A sliding yoke in a load port's door must turn an upright shaft that carries a wafer-sensing finger. Design the crank between them. Depths are below the bearing housing's lower face.

- Shaft: 7.98 mm across, ending 7 mm below that face, with a 3 mm cross pin, 14 mm long, at 4 mm.
- The bearing lies flush with the face. Its inner ring is 10.6 mm across; its outer ring begins at 11 and must not be rubbed.
- Yoke: top at 8 mm, 5 mm thick, with a cross slot for a 4 mm dowel pin, 12 mm long, that the crank holds.
- The yoke moves 20 mm, 10 each side of the shaft's axis, and must turn the shaft by exactly 90°.
- Walls stand 20 mm from the shaft's axis, before and behind.
- Force of the yoke on a jammed crank: 100 N.
- Yearly need: 800. It works in a clean room, without lubricant.

The stroke fixes the crank's radius. To turn 45° each way while the yoke moves 10 mm each way, the dowel must sit 10 × √2 = 14.14 mm from the shaft's axis.

At mid turn the arm points straight at a wall 20 mm away. Its end is therefore only 8 mm wide and reaches 14.14 + 4 = 18.14 mm, which leaves 1.9 mm. The hub has no such limit and is 16 mm across, so the 14 mm cross pin lies fully inside it.

The plate is 6 mm thick, which keeps 1.5 mm of metal above and below the cross hole. It lies from 1 to 7 mm under the housing, 1 mm clear of the yoke. A raised ring of 10.5 mm round the bore faces the bearing's inner ring with 0.2 mm of play, and keeps the plate off the outer ring.

It is milled from 303 plate and passivated. Hub and dowel holes are reamed in one holding, since their distance sets the angle. The dowel's hole is 3.98 mm, for a press fit.

The model, in FreeCAD:

```python
"""Mapper crank, drawn upside down: z is the depth below the bearing housing's lower face."""

import math
import FreeCAD as App
import Part
from FreeCAD import Vector

SHORT_STROKE = 20
PRESS = 0.02
JOURNAL = 8
RING_D = 10.5
LEVER_T = 6
LEVER_HUB = 16
LEVER_FLOAT = 0.2
X, Y, Z = Vector(1, 0, 0), Vector(0, 1, 0), Vector(0, 0, 1)

MAP_THROW = SHORT_STROKE / 2


def pin_hole(turn, z):
    """For the cross pin of a hub that is turned by so many degrees."""
    way = App.Rotation(Z, turn).multVec(Y)
    return Part.makeCylinder((3 - PRESS) / 2, 2 * LEVER_HUB, Vector(0, 0, z) - way * LEVER_HUB, way)


throw = MAP_THROW
pin = 4

reach = math.hypot(throw, throw)

# The fillets between the hub and the arm touch both
hub_r = LEVER_HUB / 2
fillet_r = 4.5
fillet_y = pin + fillet_r
fillet_x = math.sqrt((hub_r + fillet_r) ** 2 - fillet_y ** 2)
center = Vector(fillet_x, fillet_y, 1)
to_hub = Vector(-fillet_x, -fillet_y, 0).normalize()
on_hub = center + to_hub * fillet_r
on_arm = center - Y * fillet_r
middle = center + (to_hub - Y).normalize() * fillet_r


def across(p):
    """The same point on the other side of the arm."""
    return Vector(p.x, -p.y, p.z)


arm_end = Vector(reach, pin, 1)
outline = Part.Wire([
    Part.Arc(on_hub, Vector(-hub_r, 0, 1), across(on_hub)).toShape(),
    Part.Arc(across(on_hub), across(middle), across(on_arm)).toShape(),
    Part.LineSegment(across(on_arm), across(arm_end)).toShape(),
    Part.Arc(across(arm_end), Vector(reach + pin, 0, 1), arm_end).toShape(),
    Part.LineSegment(arm_end, on_arm).toShape(),
    Part.Arc(on_arm, middle, on_hub).toShape(),
])
arm = Part.Face(outline).extrude(Z * LEVER_T)
arm = arm.fuse(Part.makeCylinder(RING_D / 2, 1 - LEVER_FLOAT, Z * LEVER_FLOAT)).removeSplitter()
arm = arm.cut(Part.makeCylinder(JOURNAL / 2, LEVER_T + 1))
arm = arm.cut(Part.makeCylinder((pin - PRESS) / 2, LEVER_T + 1, X * reach))
arm = arm.cut(pin_hole(0, 1 + LEVER_T / 2))

result = arm
Part.show(result)
```
